- Closes the rear of a 2 kW servo motor, and carries the rear bearing and the encoder. 20,000 a year.
- Datum: the face that meets the frame, on the shaft axis.
- Frame: 176 mm square, corners hollowed to 14 mm radius for spanners. Its 167 mm spigot enters this part by 5.7 mm. Four M8 threads on a 183 mm circle, 15 degrees off the diagonals.
- Bearing: in a steel sleeve, 67.09 mm outside and 19 mm long, whose outer end lies 4 mm outward of the datum. Load 1,660 N radial, 150 N axial.
- Encoder: 42 mm pilot, seat 10.5 mm outward, four M4 screws on a 91 mm circle on the diagonals.
- Live solder joints lie between 108 and 155 mm diameter, from 1.4 mm inward. Keep 3 mm clear of them.
- Up to 100 °C, coolant splash outside.

The part joins three fits on one axis, with a broad, thin plate between them. At 20,000 a year a die casting in A380 gives the plate, and only the fits and the seating faces are turned.

The bearing boss is 75 mm outside a 67 mm bore, which leaves a 4 mm wall. The floor is also 4 mm, but 5 mm under the encoder seat and 3.2 mm outside 136 mm diameter, where it makes room for the frame's spigot. These walls are near enough alike for the casting to cool evenly. Eight ribs tie boss and floor together. They stop 2 mm outward of the datum, 3.4 mm from the solder joints.

The sleeve is 0.09 mm tight. At 100 °C the aluminium outgrows the steel by about 67 × 0.00001 × 80 = 0.05 mm, so it still grips.

The M4 threads are blind, in bosses that stand up inside the motor, so no coolant can follow the screws in. The encoder seat is relieved by 0.5 mm within 70 mm diameter, so the encoder bears near its screws and does not rock. The outline follows the frame, hollows included.

The part in CadQuery (millimetres):

```python
"""Rear bracket."""

from math import cos, radians, sin, tan
import cadquery as cq

FLANGE = 176
FLANGE_CORNERS_D = 230
CROWN = 2
HOLLOW_AT = 56.5
HOLLOW_R = 14
EDGE_R = 1.5
REAR_T = 9.5
BOLT_CIRCLE = 183
BOLT_ANGLE = 60
STOCK, DRAFT, CORE_DRAFT, WALL, RIB, CAST_R = 0.6, 1.5, 3, 4.5, 3, 1
ENCODER_BOSS_D = 8
REGISTER_D = 167
REGISTER_DEPTH = 6
REGISTER_FLOOR = 5
LEAD_IN = 0.5
REAR_BEARING = (25, 62, 17)
REAR_BOSS_D, REAR_SEAT, SPRING_H, REAR_FLOOR, REAR_RIBS_D = 75, 4, 2, 4, 136
SLEEVE_D = 67
PAD, PAD_CORNERS_D, PAD_H, PAD_RELIEF = 80, 103, 1, (70, 0.5)
ENCODER_CIRCLE = 91
ENCODER_THREAD = 9
ENCODER_PILOT_D = 42
CLEARANCE = {3: 3.4, 4: 4.5, 5: 5.5, 8: 9}
TAP_DRILL = {3: 2.5, 4: 3.3, 5: 4.2, 8: 6.8}
PITCH = {3: 0.5, 4: 0.7, 5: 0.8, 8: 1.25}


def polar(r, angle):
    return r * cos(radians(angle)), r * sin(radians(angle))


def circle_of(d, count, start):
    return [polar(d / 2, start + k * 360 / count) for k in range(count)]


def lean(depth, angle=DRAFT):
    return depth * tan(radians(angle))


BOLTS = circle_of(BOLT_CIRCLE, 4, BOLT_ANGLE)
SPARE_HOLES = circle_of(BOLT_CIRCLE, 4, 90 - BOLT_ANGLE)
ENCODER_SCREWS = circle_of(ENCODER_CIRCLE, 4, 45)


def half_section(points, rounds=None):
    """A face in the XZ plane through (radius, height) points; rounds: {index of a corner: radius}."""
    sketch = cq.Sketch().polygon([*points, points[0]])
    for k, r in (rounds or {}).items():
        sketch = sketch.vertices(cq.selectors.NearestToPointSelector((*points[k], 0))).fillet(r).reset()
    return cq.Workplane("XZ").placeSketch(sketch)


def clipped_square(side, corners_d, z, r=2):
    sketch = cq.Sketch().rect(side, side).circle(corners_d / 2, mode="i").vertices().fillet(r).reset()
    return cq.Workplane(origin=(0, 0, z)).placeSketch(sketch)


def hollowed_square(z, crown, edge_r):
    """The frame's outline: four crowned sides, and four corners hollowed for the mounting bolts."""
    half = FLANGE / 2
    tangent = HOLLOW_AT + HOLLOW_R
    middle = tangent - HOLLOW_R * cos(radians(45))
    sketch = cq.Sketch()
    for c, s in ((1, 0), (0, 1), (-1, 0), (0, -1)):
        a, top, b, p, m, q, end = [(x * c - y * s, x * s + y * c) for x, y in (
            (half - crown, -HOLLOW_AT), (half, 0), (half - crown, HOLLOW_AT),
            (tangent, HOLLOW_AT), (middle, middle), (HOLLOW_AT, tangent), (HOLLOW_AT, half - crown))]
        sketch = sketch.arc(a, top, b).segment(b, p).arc(p, m, q).segment(q, end)
    sketch = sketch.assemble().vertices(">X or <X or >Y or <Y").fillet(edge_r).reset()
    return cq.Workplane(origin=(0, 0, z)).placeSketch(sketch)


def ribs(z, count, start, r0, r1):
    return cq.Workplane(origin=(0, 0, z)).polarArray((r0 + r1) / 2, start, 360, count).rect(r1 - r0, RIB + 0.5)


def copies(solid, places, z):
    return cq.Workplane(origin=(0, 0, z)).pushPoints(places).eachpoint(lambda loc: solid.moved(loc), True)


def register(z, way):
    """The bore in a bracket that takes the frame's spigot, from its mouth at z."""
    r, deep = REGISTER_D / 2, z + way * REGISTER_DEPTH
    return [(r + LEAD_IN, z), (r, z + way * 1.5 * LEAD_IN), (r, deep), (r - REGISTER_FLOOR, deep)]


def tapped_hole(d, thread, run_out):
    """Half section of a blind tapped hole that goes up from z = 0, with its drilled run-out and point."""
    r, deep = TAP_DRILL[d] / 2, thread + run_out
    return half_section([(0, 0), (d / 2, 0), (d / 2, thread), (r, thread), (r, deep), (0, deep + r / tan(radians(59)))])


def blind_thread(d, thread):
    return tapped_hole(d, thread, 2 * PITCH[d]).revolve().val()


PAD_FACE = -REAR_T - PAD_H
REAR_REGISTER = register(0, -1)
SLEEVE_L = SPRING_H + REAR_BEARING[2]
REAR_BOSS_END = SLEEVE_L - REAR_SEAT
REAR_BORE = [(SLEEVE_D / 2 + LEAD_IN, REAR_BOSS_END), (SLEEVE_D / 2, REAR_BOSS_END - LEAD_IN), (SLEEVE_D / 2, -REAR_SEAT), (ENCODER_PILOT_D / 2, -REAR_SEAT)]
PAD_BORE = [(PAD_RELIEF[0] / 2, PAD_FACE), (PAD_RELIEF[0] / 2 - PAD_RELIEF[1], PAD_FACE + PAD_RELIEF[1]), (ENCODER_PILOT_D / 2 + LEAD_IN, PAD_FACE + PAD_RELIEF[1]),
            (ENCODER_PILOT_D / 2, PAD_FACE + PAD_RELIEF[1] + LEAD_IN)]


def rear_cores():
    """What the die forms from the frame's side: the ribbed hollow, the bearing's seat, and holes in the eight corners."""
    floor, top, rim, pad = REAR_FLOOR - REAR_T, REAR_BOSS_END + STOCK, REGISTER_D / 2 - STOCK, PAD_FACE - STOCK
    seat, hole, boss = SLEEVE_D / 2 - STOCK, ENCODER_PILOT_D / 2 - STOCK, REAR_BOSS_D / 2
    encoder_boss = cq.Solid.makeCone(ENCODER_BOSS_D / 2 + 0.4, ENCODER_BOSS_D / 2, ENCODER_THREAD)
    cores = (
        half_section([(boss, top), (boss + lean(top - floor, 2), floor), (REAR_RIBS_D / 2 - 5, floor), (REAR_RIBS_D / 2, -REGISTER_DEPTH - 0.3),
                      (rim - lean(-floor, 5), -REGISTER_DEPTH - 0.3), (rim, STOCK), (rim, top)], {1: CAST_R, 4: 0.5})
        .revolve()
        .cut(ribs(floor - 1, 8, 0, seat + 2, REAR_RIBS_D / 2).extrude(WALL, taper=5))
        .cut(copies(encoder_boss, ENCODER_SCREWS, floor))
        .union(half_section([(0, top), (seat, top), (seat - lean(top + REAR_SEAT, 2.5), STOCK - REAR_SEAT), (hole, STOCK - REAR_SEAT),
                             (hole - lean(REAR_T, 3.5), pad), (0, pad)]).revolve())
    )
    for places, deep in ((BOLTS, REAR_T + STOCK), (SPARE_HOLES, STOCK - floor)):
        r = CLEARANCE[8] / 2 - 0.2
        pin = cq.Solid.makeCone(r, r - lean(deep, CORE_DRAFT), deep, cq.Vector(0, 0, 0), cq.Vector(0, 0, -1))
        cores = cores.union(copies(pin, places, STOCK))
    return cores


def rear_casting():
    """As it leaves the die, which parts at the face toward the frame."""
    floor, pad, groove = -REAR_SEAT - REAR_FLOOR, PAD_FACE - STOCK, (ENCODER_PILOT_D / 2 + RIB, PAD_RELIEF[0] / 2 - 1)
    return (
        hollowed_square(STOCK, CROWN, EDGE_R + 0.5)
        .extrude(-REAR_T - STOCK, taper=DRAFT)
        .faces("<Z").edges().fillet(CAST_R)
        .union(clipped_square(PAD + 1, PAD_CORNERS_D + 1, -REAR_T).extrude(pad + REAR_T, taper=10))  # encoder pad
        .union(cq.Workplane().circle(PAD_CORNERS_D / 2).extrude(REAR_BOSS_END + STOCK))
        .cut(rear_cores())
        .cut(half_section([(groove[0], pad), (groove[0] + 0.4, floor), (groove[1] - 0.4, floor), (groove[1], pad)],
                          dict.fromkeys((1, 2), CAST_R)).revolve())  # under the bearing boss
    )


out = FLANGE_CORNERS_D / 2
turned = [*PAD_BORE[::-1], (out, PAD_FACE), (out, 0), *REAR_REGISTER, (REAR_REGISTER[-1][0], REAR_BOSS_END), *REAR_BORE]
result = (
    rear_casting()
    .intersect(half_section(turned).revolve())
    .cut(cq.Workplane(origin=(0, 0, PAD_FACE)).pushPoints(BOLTS).circle(CLEARANCE[8] / 2).extrude(-PAD_FACE))
    .cut(copies(blind_thread(4, ENCODER_THREAD), ENCODER_SCREWS, PAD_FACE))
)
```
